To clamp a chuck's replaceable top jaw at any tooth of its serrations, a sliding nut is needed in the lower jaw's T-slot, three to a chuck and 4,500 a year. With the underside of the slot's lips as datum, the slot is 16 mm wide above and 23 wide by 9 deep below, and the top jaw begins 15.1 above, with its own 16 mm slot, 4.5 deep, which the nut must also locate sideways. Two M12 class 12.9 screws, 30 mm apart, reach 6.9 below the datum and are tightened to 107 Nm, about 45 kN each, in coolant and chips.

Two screws pull 90 kN through narrow lips, so the nut is 42CrMo4, quenched and tempered to 34 HRC. It is milled from flat bar as one T section along its whole length, its neck is ground, and it is blackened against coolant.

The foot is 22 mm wide and 8.5 thick, which slides freely in the 23 x 9 slot. It bears 3 mm under each lip. Over 50 mm of length that is 300 mm², or 300 N/mm², and shear through the foot is 90,000/(2 x 8.5 x 50) = 106 N/mm².

The neck is 15.96 mm wide and rises 18.5 mm. It passes the lips and enters the top jaw's slot by 3.4 mm, so one ground width aligns both jaws, with 1.1 mm left above it.

Threads run through the full 27 mm height, and the screws engage about 25 mm of it. The 50 mm length leaves 4 mm of steel beyond each hole.

CAD program (CadQuery, mm):

```python
"""T-nut."""

import cadquery as cq

PLAY = 0.04  # the neck's sliding fit in the jaws' slots
KEY_W = 16
JAW_SCREW_D = 12
JAW_SCREW_PITCH = 30
NUT_HOLES = (-JAW_SCREW_PITCH / 2, JAW_SCREW_PITCH / 2)
NUT_L, NUT_FOOT_W, NUT_FOOT_H, NUT_NECK_H = 50, 22, 8.5, 18.5

result = (
    cq.Workplane("XY")
    .box(NUT_L, NUT_FOOT_W, NUT_FOOT_H, centered=(True, True, False))
    .translate((0, 0, -NUT_FOOT_H))
    .union(
        cq.Workplane("XY").box(
            NUT_L, KEY_W - PLAY, NUT_NECK_H, centered=(True, True, False)
        )
    )
    .cut(
        cq.Workplane("XY", origin=(0, 0, -NUT_FOOT_H))
        .pushPoints([(x, 0) for x in NUT_HOLES])
        .circle(JAW_SCREW_D / 2)
        .extrude(NUT_FOOT_H + NUT_NECK_H)
    )
)
```
